A drone's satellite receiver contains a compass, which power leads disturb. It needs a stand that lifts it off the frame, inside the nose of the shell.

- Frame plate: G10 laminate, 2.5 mm thick, with one 3.4 mm hole for the stand. The hole is in a strip 28 mm wide between two windows 60 mm long, 34 mm from the strip's front end and 26 mm from its rear end. The hole's axis and the plate's top are the datum.
- Receiver: 50 mm across, 13 mm high, 40 g, with a flat underside and no screw holes. It sits centred on the axis.
- Shell: its inside is 51 mm above the plate over the receiver's front edge. Leave at least 3 mm of air.
- Nothing magnetic.
- Rotors shake the frame at up to 187 Hz.
- 600 a year.

Height is what helps the compass. With 51 mm of room, a 13 mm receiver and some air, the stand can be 35 mm high, which leaves 3 mm.

It is milled from two sides of a 30 by 40 mm bar of 6061, which is non-magnetic, and anodised. The stem is 10 mm across, with 3 mm radii at both ends for the cutter. With 40 g on top it would ring at roughly 1 kHz on a rigid base, well above the 187 Hz of the rotors, so any sway will come from the plate.

The plate alone is too soft for a stem with no wider foot. Its 28 mm strip resists twist with about 47 N m per radian, and the stem and receiver have about 83 kg mm2 of inertia about the plate, so they would rock sideways at roughly 120 Hz, within the rotors' range. The stand therefore has a foot 28 by 90 mm and 3 mm thick, which lies along the strip from the plate's front edge back, past both ends of the windows. Its underside is roughened and bonded down with epoxy over its whole length. Aluminium is about five times as stiff in shear as the laminate, so foot and strip, bonded together, are about 20 times as stiff in twist as the strip, which would give 530 Hz if the strip's ends were held rigidly. The plate gives there too, so the rocking should rise to roughly 300 Hz; a tap on the built frame has yet to confirm it. The stand's screw passes 2.5 mm of laminate, so an M3 x 8 leaves 5.5 mm of it in the stand, and holds the foot down while the epoxy sets.

The receiver has no holes, so it is stuck down. The stem therefore flares through a 45 degree cone to a head 22 mm across and 2 mm thick at its rim, which gives the adhesive 380 mm2. A single M3 thread, drilled 11 mm deep from the foot's underside into the stem, takes a screw from under the plate.

The part in CadQuery (millimetres):

```python
"""Mast. The nose is toward -y, the plate's top at z = 0."""

import math
import cadquery as cq

MAST_H = 35
MAST_TAP = 11
FOOT_W, FOOT_L, FOOT_T = 28, 90, 3  # bonded along the plate's strip, which it stiffens
FOOT_FRONT = 44  # from the mast's axis to the plate's front edge
CUTTER_R = 3


def tan(a):
    return math.tan(math.radians(a))


def spun(profile):
    """A body of revolution about z, from corners (r, z)."""
    return cq.Workplane("XZ").polyline(profile).close().revolve(360, (0, 0), (0, 1))


def blind(d, depth):
    """A drilled hole with its 118 degree point, upward from the origin."""
    return spun([(0, 0), (d / 2, 0), (d / 2, depth), (0, depth + d / 2 / tan(59))])


def mast_profile():
    return [(5, 0), (5, MAST_H - 8), (11, MAST_H - 2), (11, MAST_H)]


mast = (
    cq.Workplane("XY")
    .center(0, FOOT_L / 2 - FOOT_FRONT)
    .box(FOOT_W, FOOT_L, FOOT_T, centered=(True, True, False))
    .union(spun([(0, 0), *mast_profile(), (0, MAST_H)]))
    # both ends of the mast's neck
    .edges("%CIRCLE")
    .edges(cq.selectors.RadiusNthSelector(0))
    .fillet(CUTTER_R)
    .cut(blind(3, MAST_TAP))
)

result = mast
```
